A side rail for the tilting tail frame of a building-kit car. The child can mount more pieces along it. Datum: the middle of the frame's top face, x forward along the rail.
- It lies flat on the frame, which supports it from x -25 to 25.
- Two pegs hold it, at x -10 and 10. Each is 8.025 mm thick with a collar 8.4 mm across and 0.8 mm high. It reaches 8 mm down from the collar's middle and needs at least 4 mm of that in the frame.
- Peg holes of 8.0 mm are wanted every 10 mm from x -60 to 40.
- A hand on the rear tip makes the frame tilt away at about 2 N; the rail must bear that.
- Rounded edges, for children from eight.

Holes from -60 to 40 make eleven, and with round ends the rail is 111.5 mm long. The pegs allow up to 4 mm of thickness. At 3.5 mm they still reach 4.5 mm into the frame. Each hole has a 0.4 mm seat that takes half the collar.

The weak section is at a hole, where two legs of 1.75 mm remain of the 11.5 mm width. The frame's edge lies near the hole at x -30, 36 mm from the tip. There 2 N gives 2 x 36 / 6 mm³ = 12 MPa, which ABS bears easily. At 5 N it is 30 MPa, and with the hole's notch effect that is near yield. A child who forces the rail while the frame is against a stop can bend it; I accept that for a flat strip.

It is injection moulded and parts at half its thickness, with shallow pockets between the holes.

The model, in FreeCAD:

```python
"""Rail. The legs beside its holes bear about 5 N at the tip; the frame tilts away at about 2 N there.

The origin is the rail's own middle, with x forward and z up. From the middle of the frame's top face
it lies at x -10, y 50 or -50 (one rail on each side) and z 1.75.
"""

import FreeCAD as App
import Part
from FreeCAD import Vector
from math import atan2, radians, sin, tan

PITCH = 10
ROD = 10  # square section of rods and frame
STRIP_W, STRIP_T, STRIP_EDGE_R = 11.5, 3.5, 0.6  # flat strips
HOLE_D = 8
SEAT_D, SEAT_H = 8.5, 0.4  # recess for a peg's collar at each mouth of a hole
LEAD = 0.3  # lead-in of holes, pegs and shafts
ROD_WALL = 1.15  # beside the pockets of a 10 mm rod; the wider rail has 1.9 there
NOTCH_W, NOTCH_TIP = 3.2, 1.7  # three-cornered pockets between holes: width, and tip from the rod's middle
STRIP_NOTCH_H = 1.1
DRAFT = 0.55
SLOPE = tan(radians(DRAFT))
RAIL_HOLES = 11


def polygon(*points):
    """A flat face from its corners."""
    return Part.Face(Part.makePolygon([*points, points[0]]))


def turned(*outline):
    """A body of revolution about z from (radius, z) corners."""
    profile = polygon(*[Vector(r, 0, z) for r, z in outline])
    return profile.revolve(Vector(0, 0, 0), Vector(0, 0, 1), 360)


def mouth():
    """Corners of a peg hole from z = 0 to the land that grips: the collar's seat and a lead-in."""
    r = HOLE_D / 2
    return [(SEAT_D / 2 + 0.02, 0), (SEAT_D / 2, SEAT_H), (r + 0.1, SEAT_H), (r, SEAT_H + LEAD)]


def peg_hole(length):
    """The system's one hole, about z = 0: a plain bore with a seat at each mouth."""
    half, side = length / 2, mouth()
    return turned((0, half), *[(r, half - z) for r, z in side], *[(r, z - half) for r, z in side[::-1]], (0, -half))


def notch(inset, z):
    """Corners of a three-cornered pocket at height z, with its sides moved in by inset."""
    edge = ROD / 2 - ROD_WALL
    half_angle = atan2(NOTCH_W / 2, edge - NOTCH_TIP)
    tip, base = NOTCH_TIP + inset / sin(half_angle), edge - inset
    half_width = (base - tip) * tan(half_angle)
    return [Vector(0, tip, z), Vector(half_width, base, z), Vector(-half_width, base, z)]


def sunk(thickness, depth):
    """Drafted pockets, sunk into the top and the bottom face alike."""
    opening = notch(0, -thickness / 2)
    floor = notch(depth * SLOPE, depth - thickness / 2)
    faces = [polygon(*opening), polygon(*floor)]
    for i in range(3):
        j = (i + 1) % 3
        faces.append(polygon(opening[i], opening[j], floor[j], floor[i]))
    pocket = Part.makeSolid(Part.makeShell(faces))
    return [pocket, pocket.mirror(Vector(0, 0, 0), Vector(0, 0, 1))]


def notches(xs, pockets):
    """The pair of three-cornered pockets at each x between two holes."""
    return [
        pocket.rotated(Vector(0, 0, 0), Vector(0, 0, 1), angle).translated(Vector(x, 0, 0))
        for x in xs
        for angle in (0, 180)
        for pocket in pockets
    ]


def row(count):
    """The x of each of count places on the grid, about 0."""
    return [(k - (count - 1) / 2) * PITCH for k in range(count)]


holes = RAIL_HOLES

x, r, z = (holes - 1) * PITCH / 2, STRIP_W / 2, -STRIP_T / 2
outline = Part.Wire([
    Part.LineSegment(Vector(-x, -r, z), Vector(x, -r, z)).toShape(),
    Part.Arc(Vector(x, -r, z), Vector(x + r, 0, z), Vector(x, r, z)).toShape(),
    Part.LineSegment(Vector(x, r, z), Vector(-x, r, z)).toShape(),
    Part.Arc(Vector(-x, r, z), Vector(-x - r, 0, z), Vector(-x, -r, z)).toShape(),
])
strip = Part.Face(outline).extrude(Vector(0, 0, STRIP_T))
rims = [e for e in strip.Edges if abs(abs(e.CenterOfMass.z) - STRIP_T / 2) < 1e-4]
strip = strip.makeFillet(STRIP_EDGE_R, rims)

hole = peg_hole(STRIP_T)
strip = strip.cut([hole.translated(Vector(x, 0, 0)) for x in row(holes)])
strip = strip.cut(notches(row(holes - 1), sunk(STRIP_T, STRIP_NOTCH_H)))

result = strip
Part.show(result)
```
